Twelve coils on ready-wound bobbins are pushed from outside onto the inner core of a servo motor, and a yoke ring is then pressed over the tooth ends. This sheet is one layer of that core, which is 45 mm long in all; 900,000 sheets are needed a year. From the axis outward, a rotor 43.8 across turns inside it with a gap of 0.6, the bobbins start at radius 24.3 with an opening 6.8 wide, and the yoke's pockets are 6.6 wide with their floors at radius 37; each tooth carries up to 0.41 mWb, reversing at 270 Hz.

The flux goes through 270 cycles a second, so the core is built from 0.5 mm electrical steel, 90 sheets to the stack, stamped and bonded by the varnish on the strip. Teeth 6.6 wide give 6.6 × 45 = 297 mm², and 0.41 mWb makes 1.4 T, which this steel carries well.

The teeth stay parallel from radius 24.3 outward, so that a bobbin slides straight on. They end 0.02 beyond the yoke's pocket floor, which makes the press fit. At the bore they widen into shoes that gather flux from the rotor.

I keep all twelve teeth in one piece, because loose teeth would each add their own error to a 0.6 gap. Bridges between the shoes do this. They are about 0.6 thick: enough to handle the star, and thin enough to saturate, which limits the flux that leaks from tooth to tooth. The leak isn't small, though: at about 2 T each bridge passes 0.6 × 45 × 2 = 54 µWb, so the two beside a tooth take about 0.11 mWb from the rotor's flux, a quarter of the 0.41 that the tooth carries. That is the price of a star in one piece.

The part in FreeCAD (millimetres):

```python
"""Star lamination. Twelve teeth, held together by thin bridges between their shoes."""

import math
import FreeCAD as App
import Part
from FreeCAD import Vector

TEETH = 12
SHEET = 0.5
STATOR_BORE = 45
TOOTH_W = 6.6
TOOTH_ROOT, TOOTH_END = 24.3, 37
TOOTH_PRESS = 0.02
SHOE = (22.6, 4.9)


def polar(radius, angle):
    return radius * math.cos(math.radians(angle)), radius * math.sin(math.radians(angle))


def turned_by(point, angle):
    c, s = polar(1, angle)
    return point[0] * c - point[1] * s, point[0] * s + point[1] * c


def all_teeth(half):
    """The corners of an outline that repeats at each tooth, from those on one side of the first."""
    one = [(x, -y) for x, y in reversed(half)] + half
    return [turned_by(p, 360 / TEETH * k) for k in range(TEETH) for p in one]


STAR_CORNERS = all_teeth([(TOOTH_END + TOOTH_PRESS, TOOTH_W / 2), (TOOTH_ROOT, TOOTH_W / 2), SHOE])

outline = Part.makePolygon([Vector(x, y, 0) for x, y in STAR_CORNERS + STAR_CORNERS[:1]])
sheet = Part.Face(outline).extrude(Vector(0, 0, SHEET))
sheet = sheet.cut(Part.makeCylinder(STATOR_BORE / 2, SHEET))

result = sheet
Part.show(result)
```
